Please design the lid for the service opening on top of a robot arm's shoulder casting. We need 800 a year.

The top is a ridge, left as cast: the rear face falls at 28.5°, the front face at 13°, and the crest is rounded to 10 mm. Measure along the faces from the line where they would meet sharp, and sideways from the middle.

- The oval opening runs from 63 mm behind to 15 mm ahead, and 35 mm to each side.
- M3 threads lie 46 mm behind and 22 mm ahead, 38 mm to both sides.
- Round rubber stops of 20 mm diameter stand 70 mm behind and 42 mm to the right, and 62 mm ahead in the middle.

The folded arm passes close over the rear face, so nothing there may stand more than 4 mm proud. Suction inside reaches 0.08 bar. The arm works in a cleanroom and is wiped down.

Suction is the only steady load: 0.008 N/mm² over an oval opening of about 78 x 70 mm is some 34 N. Thin sheet carries that, so I use 1.52 mm 5052 aluminium, laser cut, bent once and painted. It needs no tool of its own.

The bend is 28.5 + 13 = 41.5°. Its inside radius is 8 mm, tighter than the 10 mm crest, so the lid rests on the two flat faces and does not rock on the ridge.

It reaches 70 mm behind the crest and 30 mm ahead, and is 92 mm wide. That laps the opening by 7 mm at the rear, 15 mm at the front and 11 mm at the sides. A square rear corner would lie under the right-hand stop. Cutting 21 mm off it at 45° leaves 2 mm of clearance; the left corner is cut to match.

Four 3.4 mm holes take M3 button screws. Sheet and heads together stand 3.2 mm high, inside the 4 mm allowed.

Bare sheet would not seal on cast faces, and it stands 0.14 mm clear of the rounded crest, so the suction would draw wiping liquid into the arm. The lid therefore goes on with a 3 mm bead of liquid gasket under its whole edge and round each screw hole, or liquid would pass under the heads, and with thread locker on the screws to close their threads. The screws press the bead flat, so it fills the gap at the crest and the lid still rests on the two faces. Whoever opens the lid must clean off the old bead and lay a new one.

CAD program (CadQuery, mm):

```python
"""Saddle cover, as it lies on the shoulder: X forward, Y to the left, Z up.

The line where the two faces would meet sharp is at x = 20, z = 266; the middle is at y = 0.
It goes on with a bead of liquid gasket under its whole edge and round each screw hole.
"""

import math
import cadquery as cq

SHEET = 1.52
SADDLE_PEAK, SADDLE_BACK, SADDLE_FRONT = (20, 266), 28.5, 13  # crest, and the slopes that clear the upper arm
THREAD = {3: (0.5, 3.4, 6.5), 4: (0.7, 4.5, 8), 5: (0.8, 5.5, 10), 6: (1, 6.6, 11), 8: (1.25, 9, 15), 10: (1.5, 11, 18)}


def sin(degrees):
    return math.sin(math.radians(degrees))


def cos(degrees):
    return math.cos(math.radians(degrees))


def tan(degrees):
    return math.tan(math.radians(degrees))


SADDLE_REAR = cq.Plane(
    origin=(SADDLE_PEAK[0], 0, SADDLE_PEAK[1]),
    xDir=(cos(SADDLE_BACK), 0, sin(SADDLE_BACK)),
    normal=(-sin(SADDLE_BACK), 0, cos(SADDLE_BACK)),
)
SADDLE_FORE = cq.Plane(
    origin=(SADDLE_PEAK[0], 0, SADDLE_PEAK[1]),
    xDir=(cos(SADDLE_FRONT), 0, -sin(SADDLE_FRONT)),
    normal=(sin(SADDLE_FRONT), 0, cos(SADDLE_FRONT)),
)
SADDLE_W, SADDLE_REAR_L, SADDLE_FORE_L, SADDLE_R, SADDLE_CORNER = 92, 70, 30, 8, 21  # the saddle cover
SADDLE_HOLES = ((-46, 38), (-46, -38), (22, 38), (22, -38))


def saddle_corners():
    """What is cut off the cover's rear corners, to pass the buffer."""
    x, y = -SADDLE_REAR_L, SADDLE_W / 2
    corners = cq.Workplane(SADDLE_REAR).workplane(offset=-1)
    for s in (1, -1):
        corners = corners.polyline([(x, s * y), (x, s * (y - SADDLE_CORNER)), (x + SADDLE_CORNER, s * y)]).close()
    return corners.extrude(4)


def screw_holes(plane, points):
    return cq.Workplane(plane).workplane(offset=-1).pushPoints(points).circle(THREAD[3][1] / 2).extrude(4)


def line(height):
    """The sharp side view at a height above the sheet's underside: rear end, crest, front end."""
    return [
        SADDLE_REAR.toWorldCoords((-SADDLE_REAR_L, 0, height)),
        SADDLE_REAR.toWorldCoords((height * tan((SADDLE_BACK + SADDLE_FRONT) / 2), 0, height)),
        SADDLE_FORE.toWorldCoords((SADDLE_FORE_L, 0, height)),
    ]


under, top = line(0), line(SHEET)

cover = (
    cq.Workplane("XZ")
    .polyline([(p.x, p.z) for p in under + top[::-1]])
    .close()
    .extrude(SADDLE_W / 2, both=True)
    .edges(cq.selectors.NearestToPointSelector(top[1].toTuple()))
    .fillet(SADDLE_R + SHEET)
    .edges(cq.selectors.NearestToPointSelector(under[1].toTuple()))
    .fillet(SADDLE_R)
    .cut(screw_holes(SADDLE_REAR, SADDLE_HOLES[:2]))
    .cut(screw_holes(SADDLE_FORE, SADDLE_HOLES[2:]))
    .cut(saddle_corners())
)

result = cover
```
